Design the block that carries a ball nut under a carriage and passes on 2,600 N of thrust, either way. Datum: the screw's axis and the nut flange's seating face; y runs along the barrel.

- Nut: barrel 36 x 41, flange 58 with flats 44 apart above and below, six M6 on a 47 circle at 0 and ±45° on each side. Grease enters the barrel at y 24, 3 above the axis.
- Carriage: flat underside 7.5 above the axis, cut open over the nut (x ±24 along the barrel, ±30 at the flange), M4 screws at x ±32, y 8 and 36, 5 mm dowels at x ±45, y 8, grease ports at x ±45, y 24 with 2.5 x 1.5 O-rings.
- Room: radius 30 above; floor 23 below, between walls at x ±30.5 that rise to 14.5 below the axis; rails at x ±37.5 to ±52.5, tops 4 below the axis; 47 along y, from -2.5 to 44.5.
- Two 8 x 3 magnets face the floor at x ±21.

Nothing adjusts the nut afterwards, so the axis of its bore must lie in a position zone of 0.04 to the carriage's underside and the dowels. 1,000 a year.

With no adjustment, the bore must be true to the ears' tops and the dowels, which set the nut on the screw's line: its axis is held to them in a position zone of 0.04. It must also be square to the flange's seat, so bore and seat are cut in one holding. I mill the block from 6061-T6 bar, 42 long to cover the whole barrel.

The middle is 58 wide and 44 high, the same as the flange. Above the ears it narrows to 46, with its upper corners cut off to stay inside the 30 mm radius. It clears the floor by 1 mm. Two ears reach out to x ±54 over the rails, 9 thick and 2.5 above them, and bear on the carriage.

Two pressed dowels locate the block and back up the four M4 screws. If they took all the thrust, shear would be 2,600 / 2 / 19.6 = 66 MPa.

Grease comes down through each ear from an O-ring's seat and turns inward through a cross hole to the barrel. That hole is threaded outside for a plug. Pockets underneath take the magnets flush. They are 0.1 wider than the magnets, which are glued in.

The model, in CadQuery:

```python
"""Nut housing. The screw's axis is at z = 32.5 and the seat of the nut's flange at y = -16."""

import math
import cadquery as cq

SCREW_Z = 32.5
LANE_X = 45  # dowels and grease ports, over the middle of the rails
LEAD_IN = 0.5  # chamfer of the nut's bore
PIN_FIT = 0.02  # dowel holes are reamed this much under the pin, which is pressed in
SIDES = (1, -1)
TAP_DRILL = {3: 2.5, 4: 3.3, 5: 4.2, 6: 5, 8: 6.8, 16: 14.5}
SWITCH_SLOT_X = (16, 26)
SEAT_Z = 16
GUIDE_H = 24
NUT_D = 36
FLANGE_D = 58
FLANGE_FLATS = 44
FLANGE_PCD = 47
NUT_SCREWS = [(s * FLANGE_PCD / 2 * math.cos(math.radians(a)), FLANGE_PCD / 2 * math.sin(math.radians(a))) for s in SIDES for a in (-45, 0, 45)]
NUT_THREAD = (12, 15)
PAD_Z = SEAT_Z + GUIDE_H
MOUNT_Y = (-16, 26)
EAR_X, EAR_Z, EAR_R, CROWN_X = 54, 31, 8.5, 23
MOUNT_THREAD = 14
MOUNT_SCREWS = [(s * 32, y) for s in SIDES for y in (-8, 20)]
MOUNT_DOWELS = [(s * LANE_X, -8) for s in SIDES]
MOUNT_DOWEL_D = 5
MAGNET_D, MAGNET_T, MAGNET_X, MAGNET_Y = 8, 3, sum(SWITCH_SLOT_X) / 2, 12
MOUNT_Z = SCREW_Z - FLANGE_FLATS / 2
GREASE_Y = 8
GREASE_D = 2
NUT_GREASE_Z = 35.5
EAR_THREAD = 6
NUT_PORTS = [(s * LANE_X, GREASE_Y) for s in SIDES]
ORING_SEAT_D = 5.6
ORING_SEAT_DEPTH = 1.2


def nut_housing_section():
    """A block round the nut with two ears under the carriage; its crown stays inside the 30 mm radius, as the nut's flange does."""
    side, top = FLANGE_D / 2, SCREW_Z + FLANGE_FLATS / 2
    right = [
        (side, MOUNT_Z), (side, EAR_Z), (EAR_X, EAR_Z), (EAR_X, PAD_Z), (CROWN_X, PAD_Z), (CROWN_X, top - 4.5), (CROWN_X - 4.5, top),
    ]
    left = [(-x, z) for x, z in reversed(right)]
    return cq.Workplane("XZ", origin=(0, MOUNT_Y[0], 0)).polyline(right + left).close()


length = MOUNT_Y[1] - MOUNT_Y[0]
part = (
    nut_housing_section()
    .extrude(-length)
    .edges("|Y")
    .filter(lambda e: abs(e.Center().z - EAR_Z) < 0.01 and abs(e.Center().x) < EAR_X - 1)
    .fillet(EAR_R)
    .edges("|Y and <Z")
    .fillet(2)
)

nut_seat = cq.Workplane("XZ", origin=(0, MOUNT_Y[0], SCREW_Z))
part = (
    part.copyWorkplane(nut_seat)
    .pushPoints([(0, 0)])
    .cskHole(NUT_D, NUT_D + 2 * LEAD_IN, 90)
    .copyWorkplane(nut_seat)
    .pushPoints(NUT_SCREWS)
    .cboreHole(TAP_DRILL[6], 6, *NUT_THREAD)
)

pads = cq.Workplane("XY", origin=(0, 0, PAD_Z))
dowel_hole_d = MOUNT_DOWEL_D - PIN_FIT
part = (
    part.copyWorkplane(pads)
    .pushPoints(MOUNT_SCREWS)
    .hole(4, MOUNT_THREAD)
    .copyWorkplane(pads)
    .pushPoints(MOUNT_DOWELS)
    .cskHole(dowel_hole_d, dowel_hole_d + 2 * 0.3, 90, PAD_Z - EAR_Z)
    .copyWorkplane(pads)
    .pushPoints(NUT_PORTS)
    .cboreHole(GREASE_D, ORING_SEAT_D, ORING_SEAT_DEPTH, PAD_Z - NUT_GREASE_Z)
)

for s, plane in zip(SIDES, ("YZ", "ZY")):
    part = (
        part.copyWorkplane(cq.Workplane(plane, origin=(s * EAR_X, GREASE_Y, NUT_GREASE_Z)))
        .pushPoints([(0, 0)])
        .cboreHole(TAP_DRILL[4], 4, EAR_THREAD, EAR_X - NUT_D / 2 + 1.5)
    )

part = (
    part.copyWorkplane(cq.Workplane("XY", origin=(0, 0, MOUNT_Z)))
    .pushPoints([(s * MAGNET_X, MAGNET_Y) for s in SIDES])
    .circle((MAGNET_D + 0.1) / 2)
    .cutBlind(MAGNET_T)
)

result = part
```
